Plates bolted flat together trap food and water. On this washdown conveyor a spacer therefore sits on each M8 bolt that holds a splice, foot, drive plate or guard sheet.

- Facing plates must be at least 10 mm apart.
- At the guards it also sets the distance to the belt. The frame side's inner face is 172.3 mm from the belt's centre line and the belt's edge 152.4 mm. The guard between them is 2.7 mm thick and must stand 4 to 5 mm off the belt.
- One length has to serve everywhere.
- Each bolt clamps with about 10 kN. At the feet, the spacer bears on a plate with a 9 mm wide slot.
- It should cover as little of the plates as it can.
- Hosed every shift, run at 5 °C, washed at 60 °C.
- The yearly need is 2,520.

The guards settle the length. From the side to the belt's edge there are 172.3 - 152.4 = 19.9 mm. Less 2.7 mm of sheet and 4 to 5 mm of air, 12.2 to 13.2 mm remain. I take 13 mm, which also meets the 10 mm rinsing gap at all the other places.

The slotted feet settle the diameter. Across a 9 mm slot, a 16 mm spacer with its edges chamfered by 0.5 mm bears on about 50 mm²: 10,000 / 50 = 200 MPa, about the yield of 304. I accept that on a face backed by solid metal. At 14 mm only 26 mm² would be left, at 390 MPa, and the faces would dent and the bolts slacken. Anything larger would cover more of the plates.

A plain ring in stainless 304 is quick to turn: drilled 9 mm for the M8 bolt, parted off and faced. Both ends are alike, so it cannot be fitted the wrong way round.

CAD program (FreeCAD, mm):

```python
"""Standoff."""

import FreeCAD as App
import Part
from FreeCAD import Vector

STANDOFF_D, STANDOFF_LEN, STANDOFF_CHAMFER = 16, 13, 0.5
HEX = {4: (7, 2.8, 3.2, 4.5, 3.3), 8: (13, 5.3, 6.8, 9, 6.8), 10: (16, 6.4, 8.4, 11, 8.5)}
M8_HOLE = HEX[8][3]
outer = STANDOFF_D
bore = M8_HOLE
length = STANDOFF_LEN

part = Part.makeCylinder(outer / 2, length)
rims = [e for e in part.Edges if isinstance(e.Curve, Part.Circle)]
part = part.makeChamfer(STANDOFF_CHAMFER, rims)
part = part.cut(Part.makeCylinder(bore / 2, length + 2, Vector(0, 0, -1)))

result = part
Part.show(result)
```
